A hydraulic cylinder tips the saw's table, and its rod eye pushes on a pair of lugs in the table frame. Design the lug; both of a pair are alike.

Take the eye's centre as datum. The eye is 28 mm wide, 80 across and takes a 40 mm pin, turned to 39.7 for play; the lugs' inner faces stand 29 apart. The pin's head is 54 across and bears on the outer face. The lugs are welded to a 100 x 100 x 8 tube whose face is 80 mm behind the datum. That face runs from 45 below to 55 above it, with corners rounded to 16 mm.

At the relief pressure the cylinder pushes with 50 kN, shared by the pair. The push points toward the tube, 15 to 25 degrees upward as the table tips. Near upright the table goes over centre, and the cylinder then pulls along the same line, with up to 34 kN. Wet surroundings; 480 a year.

Each lug takes 25 kN, nearly straight into the tube, so a flat plate on edge is enough. It is laser-cut from 20 mm S235.

The eye has a 44 mm radius round the 40 mm bore. That leaves 24 mm of steel on each side: 25 kN / (48 x 20) = 26 MPa. Bearing pressure on the pin is 25 kN / (40 x 20) = 31 MPa. The radius also gives the 54 mm pin head a full seat.

From the eye, straight tangents run to a root 70 mm long, from 30 below to 40 above the datum. Within 1 mm at each end, this is the tube's flat part; a longer root would run onto the rounded corners and leave gaps under the weld. At the steepest push, the root sees about 60 MPa. The pull puts 17 kN on each lug the other way: at most 42 MPa at the root, but with the weld in tension.

The bore is cut before welding. A mandrel through both lugs keeps the pair in line while they are welded.

The part in OpenSCAD (millimetres):

```openscad
// Rod lug. The origin lies on the eye's axis, midway through the plate; x runs to the tube and y up.

$fn = 96;

FLAT = 20;
TABLE_TUBE = [100, 100, 8];
TUBE_R = TABLE_TUBE[0] / 2;
CYLINDER_EYE = [1700, 335];
YOKE_TUBE_Y = 1830;
PIN_D = 40;
LUG_R = 44;

// An eye round the origin, with tangents to the ends a and b of its root (counter-clockwise).
module lug(a, b) {
    hull() {
        circle(r = LUG_R);
        polygon([[0, 0], a, b]);
    }
}

face = YOKE_TUBE_Y - TUBE_R - CYLINDER_EYE[0];

difference() {
    linear_extrude(height = FLAT, center = true)
        lug([face, -30], [face, 40]);
    cylinder(d = PIN_D, h = 2 * FLAT, center = true);
}
```
